A robot's lower shell needs a top face, which is also the floor of an open slot that two lidars look out of. Datum: the shell's centre, x lengthwise.

- Shell wall below: 686 x 556 mm outside, corner radius 50, of 1.5 mm steel. The joint must not show.
- An upright core of 1.5 mm steel sheet stands on top: 580 x 450 mm outside, with 40 mm square notches at the corners toward (293, 228) and (-293, -228). Inside the core, wheels and cables pass through.
- At those two points a lidar 79 mm in diameter is lowered through from above, already screwed to a plate. The plate has the lidar's outline, but squared out toward the core to a corner with a 3 mm radius. Two M3 screws beside it must then be reached with a driver: at (258, 200) and (265, 193), and likewise half a turn round.
- Hands touch the outer edge and the lidar openings.
- Dry rooms, no load beyond the core. 300 yearly.

This is a flat ring of 1.5 mm DC01, the same thickness as the wall it is welded to, with no bends. Its outline matches the shell at 686 x 556 mm with 50 mm corners, so the edge weld can be ground flush and disappears under the paint.

The middle is cut out to 574 x 447 mm, and the ring steps in at the two notched corners to carry the core's walls there.

Each lidar opening is 83 mm round, 2 mm clear of the lidar, and leaves an 8.5 mm rim at the shell's corner. Toward the core the circle is squared out to a corner with a 3 mm radius; this lets the lidar's plate through, with 2 mm to spare, and then the driver down to both screws. Only a 3 mm strip remains there for the core wall to stand on, so the ring needs careful handling until the wall is welded.

Upper edges round the outside and both lidar openings are broken 0.3 mm.

The model, in build123d:

```python
"""Ledge."""

from build123d import *

SIDES = (-1, 1)
EDGE_R = 3
EDGE_BREAK = 0.3  # on the cut edges that a hand meets, where a piece is not tumbled; edge=0 gives a sheet piece as the laser leaves it
SHELL_L, SHELL_W, CORNER, SKIN = 686, 556, 50, 1.5
CORNER_X, CORNER_Y = SHELL_L / 2 - CORNER, SHELL_W / 2 - CORNER
CORE_X = 290
CORE_Y = 225
NOTCH = 40
SCANNER_D = 79
SCANNER_GAP = 2


def scanner_outline(radius):
    """Round, with a square corner toward the core, where a driver passes the lidar."""
    with BuildSketch() as outline:
        Circle(radius)
        Rectangle(radius, radius, align=(Align.MAX, Align.MAX))
        fillet(outline.vertices().sort_by_distance((-radius, -radius))[0], EDGE_R)
    return outline.sketch


def waist_ring(scanner_holes):
    opening = scanner_outline(SCANNER_D / 2 + SCANNER_GAP)
    with BuildPart() as part:
        with BuildSketch():
            RectangleRounded(SHELL_L, SHELL_W, CORNER)
            Rectangle(2 * (CORE_X - 2 * SKIN), 2 * (CORE_Y - SKIN), mode=Mode.SUBTRACT)
            with Locations(*((s * (CORE_X - NOTCH / 2), s * (CORE_Y - NOTCH / 2)) for s in SIDES)):
                Rectangle(NOTCH + 2 * SKIN, NOTCH + 2 * SKIN)
            if scanner_holes:
                add([Rot(0, 0, angle) * Pos(CORNER_X, CORNER_Y) * opening for angle in (0, 180)], mode=Mode.SUBTRACT)
        extrude(amount=SKIN)
    return part.part


edge = EDGE_BREAK

blank = waist_ring(True)
with BuildPart() as ledge:
    add(blank)
    if edge:
        top = ledge.faces().sort_by(Axis.Z)[-1]
        chamfer([e for rim in (top.outer_wire(), *top.inner_wires().sort_by(SortBy.LENGTH)[:2]) for e in rim.edges()], edge)  # outside, and round both lidars

result = ledge.part
```
